One pin has to join four things in a mower's deck lift: an outer lever, an actuator's eye, a crank, and a fork that straddles the crank. From the lever's outer face inward:

- the lever, 0 to 6
- the actuator's eye, 20 wide, centred at 32.8
- the crank, 6 thick, centred at 69.8
- the fork, 20 wide, centred on the crank

Their holes are 10.1 to 10.2. Loose spacers fill the gaps. The lever and crank are welded to one shaft and move together; the eye and fork swing on the pin and must stay free however hard it is tightened.

The actuator pushes with up to 1,200 N, square to the pin. It must come out with ordinary spanners after years in the wet. Quantity: 1,200 a year.

A plain bolt would clamp the fork when tightened, so I make a shoulder bolt. Its 9.95 shank is 80.5 long, while the stack is 79.8. The nut seats on the shoulder and leaves 0.7 mm of play.

The eye's load falls between the lever and the crank, 30 mm from one and 37 from the other. At 1,200 N the bending is 1,200 × 37 × 30 / 67 = 20 N m, or about 205 MPa in the shank. Mild steel would have almost nothing in hand, so I choose C45. Left bare it would rust into its holes, so it is zinc plated and goes in with grease.

It is turned from hexagon bar, which gives the 16 mm head for a spanner without milling. The head is 6.5 high. The end carries an M8 thread, 12 long, for a lock nut. The first 2 mm beside the shoulder is relieved, so that the nut can run right up to its seat.

The part in build123d (millimetres):

```python
"""Lever bolt."""

from build123d import *

LEVER_T = 6
ARM_Y = 201
CRANK_Y = 246
LEVER_Y = 312.8
CRANK_HUB_IN = ARM_Y - LEVER_T / 2
BUSH = (12, 18, 8, 24, 3)
PIN_D = 11.95
PIVOT_PLAY = 0.7
WASHER_12 = (24, 13, 2.5)
LEVER_OUT, BUSH_IN = LEVER_Y + LEVER_T / 2, CRANK_HUB_IN - BUSH[4]
DECK_LUG_OUT = BUSH_IN - WASHER_12[2] - 0.5
DECK_PIN_FLATS, DECK_PIN_THREAD_L, DECK_PIN_FLOAT = 18, 16, 2.3  # the float takes up the weldments' scatter
ACTUATOR_EYE_W = 16  # the eye at the actuator's other end, which has a bolt of its own
ACTUATOR_LUG_T = 4
ACTUATOR_FORK = ACTUATOR_EYE_W + 2 * (PIVOT_PLAY + ACTUATOR_LUG_T)
CLEVIS_W = 20
BOLT_D, BOLT_FLATS, BOLT_HEAD_L, BOLT_THREAD, BOLT_THREAD_L, BOLT_RELIEF = 9.95, 16, 6.5, 8, 12, 2  # shoulder bolts: the nut seats on the shoulder, and the joint stays free
BOLT_GRIPS = {"lever": LEVER_OUT - CRANK_Y + CLEVIS_W / 2 + PIVOT_PLAY, "actuator": ACTUATOR_FORK + PIVOT_PLAY, "clevis": CLEVIS_W + PIVOT_PLAY,
              "deck": ARM_Y + LEVER_T / 2 + DECK_PIN_FLOAT - DECK_LUG_OUT}


def turned(profile):
    """Adds a body of revolution about z, from its half section (radius, height)."""
    return revolve(Face(Wire.make_polygon([(r, 0, z) for r, z in profile])), Axis.Z)


def bolt_sizes(kind):
    """Shank, flats and the thread's length."""
    return (PIN_D, DECK_PIN_FLATS, DECK_PIN_THREAD_L) if kind == "deck" else (BOLT_D, BOLT_FLATS, BOLT_THREAD_L)


def bolt_profile(kind):
    """From the thread's tip to the top of the head, whose underside is z = 0."""
    d, flats, thread_l = bolt_sizes(kind)
    shoulder, r, corner = -BOLT_GRIPS[kind], BOLT_THREAD / 2, 0.6 * flats
    return [(r - 0.8, shoulder - thread_l), (r, shoulder - thread_l + 0.8), (r, shoulder - BOLT_RELIEF), (r - 0.9, shoulder - BOLT_RELIEF), (r - 0.9, shoulder), (d / 2 - 0.2, shoulder),
            (d / 2, shoulder + 0.2), (d / 2, 0), (corner, 0), (corner, BOLT_HEAD_L - 2), (corner - 2, BOLT_HEAD_L)]


kind = "lever"

profile = bolt_profile(kind)
with BuildPart() as bolt:
    turned([(0, profile[0][1]), *profile, (0, BOLT_HEAD_L)])
    with BuildSketch():
        RegularPolygon(bolt_sizes(kind)[1] / 2, 6, major_radius=False)
    extrude(amount=-profile[0][1], both=True, mode=Mode.INTERSECT)

result = bolt.part
```
